- Two posts hold a brush roller's end plate and its drive plate 26 mm apart, against the pull of the toothed belt that runs between them.
- Datum: the line from the driving shaft's axis to the roller's axis, 127.5 mm long. One post stands 46.6 mm along it and 6.3 mm to one side, the other 89.4 mm along and 4 mm to the other side.
- The belt's teeth pass 13.3 mm from that line, on both sides.
- The end plate has 6.6 mm holes, so that it can shift to tension the belt. The drive plate has M5 threads.
- A light plastic belt case hangs on the posts.
- Load: 440 N of belt pull at peak, shared by both.
- Some dust and damp. 400 a year.

The post is a plain tube with a screw through it, drilled and parted off 303 bar, then faced to 26 mm. The two lengths must match, or the end plate would lean and tilt the roller's bearing, which it carries.

It is 10 mm across. The belt leaves room for a radius of 7 mm at the tighter place, so 5 mm keeps 2 mm clear of the teeth. It also gives the end a ring to press on round the plate's 6.6 mm hole. The bore is 5.5 mm for an M5 screw.

With both ends clamped, each post takes 220 N and bends into an S. The moment at its ends is 220 × 13 = 2.9 N m, which makes 32 MPa. Stainless steel also stays clean where the plastic case hangs on it, with no coating to chip.

CAD program (build123d, mm):

```python
"""Tie post, drawn on its own axis and not from the brief's datum line; z = 0 is one end."""

import math
from functools import cache
from build123d import *

CLEAR = {3: 3.4, 4: 4.5, 5: 5.5, 6: 6.6, 8: 9}  # clearance holes by thread
LEAD_IN = 0.5
ARM = 10
HEAD_X = 425
EAR_X = 389
TIE_D = 10
TIE_LENGTH = HEAD_X - EAR_X - ARM


def polar(centre, radius, angle):
    return (centre[0] + radius * math.cos(math.radians(angle)), centre[1] + radius * math.sin(math.radians(angle)))


def heading(a, b):
    return math.degrees(math.atan2(b[1] - a[1], b[0] - a[0]))


def rounded(corners):
    """A face through corners (x, y) or (x, y, radius)."""
    with BuildSketch() as face:
        Polygon(*[c[:2] for c in corners], align=None)
        for c in corners:
            if len(c) > 2 and c[2]:
                fillet(face.vertices().sort_by_distance((c[0], c[1], 0))[0], c[2])
    return face.sketch


def half_section(outside, inside=(), start=0, edge=LEAD_IN):
    """Half the section of a turned piece. Steps are (diameter, z at which it ends); a bore of 0 is solid. Outer corners are chamfered."""
    def chain(steps):
        ends = [start] + [z for _, z in steps]
        return [(d / 2, z) for (d, _), *span in zip(steps, ends, ends[1:]) for z in span]
    points = chain(outside) + chain(inside or [(0, outside[-1][1])])[::-1]
    while twice := [k for k in range(len(points)) if math.dist(points[k - 1], points[k]) < 1e-6 or points[k - 1][0] == points[k][0] == points[(k + 1) % len(points)][0]]:
        del points[twice[0]]
    broken = []
    for a, b, c in zip(points[-1:] + points[:-1], points, points[1:] + points[:1]):
        proud = (heading(b, c) - heading(a, b)) % 360 < 180
        if edge and proud and b[0] and min(math.dist(a, b), math.dist(b, c)) > 2 * edge:
            broken += [polar(b, edge, heading(b, a)), polar(b, edge, heading(b, c))]
        else:
            broken.append(b)
    return Plane.XZ * rounded(broken)


@cache
def make_tie_post():
    with BuildPart() as post:
        revolve(half_section([(TIE_D, TIE_LENGTH)], [(CLEAR[5], TIE_LENGTH)], edge=0.2), Axis.Z)
    return post.part


result = make_tie_post()
```
